We need a door that keeps four C cells in their tray while a mirror's base is off the wall and handled in any position. Users remove it by hand.

Datum: the wall is z = 0, x runs along the cell rows, y across them, from the base's centre.
- Cells: 26.2 mm across, 68 g each, axes at y = ±13.3, z = 16.5. Each row is 100 mm long, and its two cells meet within 3.3 mm of x = 0.
- The tray opens toward the wall. Its rim is at z = 14 and its outer sides at y = ±28.3.
- On each side a ledge, 12 mm long and centred on x = 0, stands 0.9 mm proud from z = 14 to 15.5.
- The wall plate's face is at z = 1.2. Screw heads, 8 mm across and 3.5 mm high, stand on it at x = ±22, y = ±42.

Damp indoor air; 30,000 a year.

Between the cells (z = 3.4) and the wall plate (z = 1.2) there are only 2.2 mm, so the floor is 1.6 mm thick and leaves 0.6 mm free. The door is a channel, 70 mm long and open at both ends: it covers over 30 mm of each 50 mm cell, so none can tip out.

Its two skirts reach past the tray's rim to z = 19.1. Each has a window for the ledge, and the 3.5 mm bar above the window hooks behind it with 0.1 mm of play and about 0.8 mm of overlap. A 20° lead-in inside the bar opens to 29.3 mm from the centre, just beyond the ledge's 29.2, so a push spreads the skirts.

I choose moulded ABS, which flexes that far and comes back. The windows run out through the door's back, so the mould opens straight without side cores. Skirts have 0.6° of draft, and the outer long edges are rounded to 2 mm.

The part in CadQuery (millimetres):

```python
"""Battery door. A channel that snaps over the tray and keeps the cells in while the base is off the wall."""

from math import radians, tan
import cadquery as cq

CELL_D = 26.2
CELL_H = 16.5
ROW_Y = 13.3
TRAY_WALL = 1.6
TRAY_RIM = 14
TRAY_DRAFT = 0.6
DOOR_L = 70
DOOR_BAR = 3.5
DOOR_PLAY = 0.1
LATCH_W = 12
LATCH_H = 1.5
TRAY_Y, DOOR_H = 2 * ROW_Y + TRAY_WALL + 0.1, CELL_H - CELL_D / 2 - TRAY_WALL
DOOR_RIM = TRAY_RIM + LATCH_H + DOOR_PLAY + DOOR_BAR


def door_room():
    """The room between the door's skirts, which have a lead-in of 20 degrees for the tray's latches."""
    y, lean, lead = TRAY_Y + DOOR_PLAY, 0.15, DOOR_BAR - 1
    half = [(y - lean, DOOR_H + TRAY_WALL), (y, DOOR_RIM - lead), (y + lead * tan(radians(20)), DOOR_RIM)]
    return (
        cq.Workplane("YZ")
        .polyline(half + [(-y, z) for y, z in half[::-1]])
        .close()
        .extrude(DOOR_L, both=True)
        .faces("<Z")
        .edges("|X")
        .fillet(0.8)
    )


def drafted(length, width, height, draft, origin):
    """A block that goes down from a rectangle at the origin and narrows by the draft angle."""
    inset = 2 * height * tan(radians(draft))
    return (
        cq.Workplane("XY", origin=origin)
        .rect(length, width)
        .workplane(offset=-height)
        .rect(length - inset, width - inset)
        .loft(ruled=True)
    )


y = TRAY_Y + DOOR_PLAY + TRAY_WALL
door = (
    drafted(DOOR_L, 2 * y, DOOR_RIM - DOOR_H, TRAY_DRAFT, (0, 0, DOOR_RIM))
    .faces("<Z")
    .edges("|X")
    .fillet(2)
    .cut(door_room())
)
for side in (y, -y):  # windows for the latches, open through the back
    door = door.cut(
        drafted(LATCH_W + 4 * DOOR_PLAY, 4 * TRAY_WALL, DOOR_RIM, -TRAY_DRAFT, (0, side, DOOR_RIM - DOOR_BAR))
    )

result = door
```
